The user touches and reads a bench instrument through this outermost layer of its keypad. Origin at the keypad's centre, x toward the display.

- It lies in a recess of 158 x 101.5 mm, bonded to a flat layer below that is 0.4 mm thick and 157.2 x 100.7 mm.
- Keys at x 10, y ±10 and ±30, in cells 24 x 17 mm. Under each, a taped snap dome stands 0.7 mm above the cell's floor, with a top 6.5 mm across, and travels 0.55 mm. Its click must be felt. The cells breathe into the case through their floor, so no trapped air resists a press.
- A display, 16 x 60 mm at (45, 0), and five lamps below must be visible through it.
- No splash may get through; wiped with mild detergent.
- Presses up to 20 N.
- 1,500 a year, with little money for tools.

Splashes rule out any hole, so the cover is one unbroken sheet, and display and lamps are seen through the film itself. Hard-coated polyester withstands the detergent. Lettering goes on the back, where wiping cannot reach it.

The film is 0.125 mm thick, thin enough to pass on the click. It is printed flat and die cut to 157.2 x 100.7 mm with 0.5 mm corners, leaving 0.4 mm to the recess a side. No embossing tool is needed: when the film is rolled down, each dome lifts it 0.3 mm, sloping from a 16 mm circle up to the dome's 6.5 mm top.

A press takes it from 0.3 mm above its plane to 0.25 mm below. Over the 4.75 mm slope, the stretch is 0.3²/(2 x 4.75²), about 0.2 %, so the film adds little to the dome's own force.

The part in CadQuery (millimetres):

```python
"""Overlay. One unbroken film. At a key it goes from 0.3 over its plane to 0.25 under, and hardly stretches: the key snaps from 3.4 N to 2.2 N."""

import cadquery as cq

RECESS_L = 158
RECESS_W = 101.5
KEYPAD_L, KEYPAD_W, KEYPAD_R = RECESS_L - 0.8, RECESS_W - 0.8, 0.5
SPACER_T = 0.4
RETAINER_T = 0.05
OVERLAY_T = 0.125
KEY_X, KEY_PITCH = 10, 20
KEYS = [(KEY_X, (1.5 - n) * KEY_PITCH) for n in range(4)]
DOME_T = 0.1
DOME_TOP = 6.5
KEY_STROKE = 0.55
LIFT_D = 16  # a dome stands proud of the spacer, and lifts retainer and overlay so far across
DOME_H = KEY_STROKE + DOME_T
OVERLAY_LIFT = DOME_H + RETAINER_T - SPACER_T
size = (KEYPAD_L, KEYPAD_W)
radius = KEYPAD_R
thickness = OVERLAY_T
domes = KEYS
lift = OVERLAY_LIFT

cone = cq.Solid.makeCone(LIFT_D / 2, DOME_TOP / 2, lift)
cones = cq.Workplane("XY").pushPoints(domes).eachpoint(lambda loc: cone.moved(loc))

film = (
    cq.Workplane("XY")
    .rect(*size)
    .extrude(thickness)
    .edges("|Z")
    .fillet(radius)
    .union(cones.translate((0, 0, thickness)))
    .cut(cones)
)

result = film
```
